Design the duct that gathers air from eight suction valves under a cutting bed and leads it to one hose. Take its middle as the datum. The valves stand on its flat top at x = ±242.5 and ±727.5 mm, y = ±40 mm; each has a 36 mm bore, a foot of 88 x 56 mm and two M4 screws 36 mm either side of its centre along x. A pipe stub of 55 mm bore leaves the underside at x = -526, y = 0. Plates welded on close the ends, their inner faces 1808 mm apart. Vacuum reaches 300 mbar. Yearly need: 200.

Eight valves in two rows call for a wide, flat top, and the air only needs a closed passage. Rectangular S235 tube, 150 x 50 x 4 mm, gives both without a folded and seam-welded box. It is sawn to 1808 mm, and the end plates close it.

The 150 mm width carries both rows of valve feet, whose outer edges lie 68 mm from the middle. Inside, 142 x 42 mm leaves 2.5 times the area of the 55 mm outlet, so the far valves aren't starved.

At 300 mbar the wide wall bends like a clamped strip: 0.03 x 142² / 12, over 4² / 6, gives about 19 MPa. The same 4 mm gives the valves' M4 screws one diameter of thread.

Ports are 40 mm, a little larger than the valves' bores.

CAD program (build123d, mm):

```python
"""Manifold."""

from build123d import *

RIGHT = (1, 0, 0)
BACK = (0, 1, 0)
UP = (0, 0, 1)
DOWN = (0, 0, -1)
PITCH = {2.5: 0.45, 3: 0.5, 4: 0.7, 5: 0.8, 6: 1, 8: 1.25, 10: 1.5, 16: 2}  # ISO 261 coarse
HALF_CAB = 950
TUBE = 40
WALL = 4
CORNER = 6
SPAN = HALF_CAB - TUBE  # half the room between the posts
BLOWER_X = -450
BLOWER_PORTS = 152
HALF_BED = 970
MAT_YS = (120, 1200)
DECK_MID = sum(MAT_YS) / 2
SECTOR = (HALF_BED / 2, (MAT_YS[1] - MAT_YS[0]) / 2)  # eight suction sectors
SECTOR_XS = tuple(k * SECTOR[0] for k in (-1.5, -0.5, 0.5, 1.5))
PORT_D = 40
PORT_OFFSET = 40
MANIFOLD_W = 150
MANIFOLD_ZS = (620, 670)
HANGER_T = 6
HOSE_D = 63
INLET_X = BLOWER_X - BLOWER_PORTS / 2


def at(origin, z=UP, x=None):
    """The place whose z axis points along z, and whose x axis along x."""
    return Plane(origin=origin, x_dir=x or (BACK if z[0] else RIGHT), z_dir=z).location


def pair(pitch, middle=0):
    return (middle - pitch / 2, middle + pitch / 2)


def grid(xs, ys, zs):
    many = lambda v: v if isinstance(v, (list, tuple)) else (v,)
    return [(x, y, z) for x in many(xs) for y in many(ys) for z in many(zs)]


class Screws:
    """Like screws: each bears at one of the seats, passes through grip, and ends in a thread, or in a clinch nut behind a sheet so thick."""

    def __init__(self, kind, d, length, grip, way, points, places=(Location(),), sheet=0):
        self.kind, self.d, self.length, self.grip, self.sheet = kind, d, length, grip, sheet
        self.seats = [place * at(point, way) for place in places for point in points]
        self.name, self.copies, self.nuts = f"{kind} screw M{d}x{length}", [], []

    def seen_from(self, place):
        return [place.inverse() * seat for seat in self.seats]


HERE = Location()
BOTH = (HERE, Rot(0, 0, 180))
MANIFOLD = Pos(0, DECK_MID, sum(MANIFOLD_ZS) / 2)
VALVES = [Pos(x, DECK_MID, MANIFOLD_ZS[1]) * turn * Pos(0, PORT_OFFSET, 0) for x in SECTOR_XS for turn in BOTH]
VALVE_SCREWS = Screws("Cap", 4, 12, 6, UP, grid(pair(72), 0, 6), VALVES)


def boss(d, points, way, length, mode=Mode.ADD):
    with Locations(*[at(point, way) for point in points]):
        Cylinder(d / 2, length, align=(Align.CENTER, Align.CENTER, Align.MIN), mode=mode)


def bore(d, points, way, length):
    boss(d, points, way, length, Mode.SUBTRACT)


def prism(sketch, axis, span, mode=Mode.ADD):
    """Extrudes a sketch of (y, z) along X, of (x, z) along Y, or of (x, y) along Z."""
    plane = {"X": Plane.YZ.offset(span[0]), "Y": Plane.XZ.offset(-span[0]), "Z": Plane.XY.offset(span[0])}[axis]
    extrude(plane * sketch, span[1] - span[0], dir={"X": RIGHT, "Y": BACK, "Z": UP}[axis], mode=mode)


def box_section(w, h, wall, corner=CORNER):
    with BuildSketch() as sketch:
        RectangleRounded(w, h, corner)
        RectangleRounded(w - 2 * wall, h - 2 * wall, corner - wall, mode=Mode.SUBTRACT)
    return sketch.sketch


def sink(seats, d, start, end):
    """Cuts a bore under each seat, from start to end below it."""
    with Locations(*[place * Pos(0, 0, -(start + end) / 2) for place in seats]):
        Cylinder(d / 2, end - start, mode=Mode.SUBTRACT)


def tap(*sets, place=HERE, through=0):
    """Tapped holes for these screws: blind, two pitches past the tip and drilled two more, or through a wall so thick."""
    for s in sets:
        pitch, seats = PITCH[s.d], s.seen_from(place)
        if through:
            sink(seats, s.d, s.grip - 3 * (s.kind == "Set") - 0.01, s.grip + through + 0.01)
        else:
            sink(seats, s.d, s.grip - 0.01, s.length + 2 * pitch)
            sink(seats, s.d - pitch, s.grip, s.length + 4 * pitch)


high = MANIFOLD_ZS[1] - MANIFOLD_ZS[0]
with BuildPart() as manifold:
    prism(box_section(MANIFOLD_W, high, WALL), "X", pair(2 * (SPAN - HANGER_T)))
    bore(PORT_D, grid(SECTOR_XS, pair(2 * PORT_OFFSET), high / 2), DOWN, WALL)
    bore(HOSE_D - 8, [(INLET_X, 0, -high / 2)], UP, WALL)
    tap(VALVE_SCREWS, place=MANIFOLD, through=WALL)

result = manifold.part
```
